A robot hand walks on its fingertips, and this is the soft end of a finger that meets the floor. It goes onto a flat metal tab, 8 mm wide, 3 mm thick and 8.5 mm long, which points along the finger; the tip of the finger is to lie 14.5 mm from the tab's root. A stretchy knitted cover, 17 mm inside, is pulled over it and tied near the root. In walking the tip bears 2.7 N, and about 4 N when the weight is shared unevenly, from ahead or from any side as the finger rolls over. Floors are dry and dusty, with now and then a trace of gear grease. Forty are needed a year.

The finger lands at changing angles, so the pad is a round body with a domed end. It is 17 mm across at the mouth, to fill the knitted cover, and its far edge is rounded to 7.5 mm, which leaves almost no flat at the tip.

A blind slot of 3 x 8 mm, 8.5 mm deep, takes the tab. The flat tab stops the pad from turning on the finger. Ahead of the tab there are 6 mm of solid rubber, so the metal doesn't strike the floor at each step.

NBR stands the grease. The pad is pressed in a simple mould, with a core for the slot. Its side tapers from 17 to 16 mm over 14.5 mm, about 2° of draft, so that it leaves the cavity easily.

CAD program (OpenSCAD, mm):

```openscad
// Finger pad.

$fn = 96;
eps = 0.01;

END = 27;
TAB_X = 12.5;
TAB_END = 21;
TAB_WIDTH = 8;
TAB_THICK = 3;
PAD_D = 17;

length = END - TAB_X;
tip_d = PAD_D - 1;
tip_radius = PAD_D / 2 - 1;

// Half the pad's section: a tapered side that rounds into the flat tip.
module profile() {
    lean = atan((PAD_D - tip_d) / 2 / length);
    centre = [tip_d / 2 - tip_radius * tan((90 - lean) / 2), length - tip_radius];
    steps = 32;
    polygon(concat(
        [[0, 0], [PAD_D / 2, 0]],
        [for (i = [0 : steps])
            let (a = lean + (90 - lean) * i / steps)
            centre + tip_radius * [cos(a), sin(a)]],
        [[0, length]]
    ));
}

difference() {
    rotate_extrude() profile();

    // Socket for the tab
    translate([-TAB_THICK / 2, -TAB_WIDTH / 2, -eps])
        cube([TAB_THICK, TAB_WIDTH, TAB_END - TAB_X + eps]);
}
```
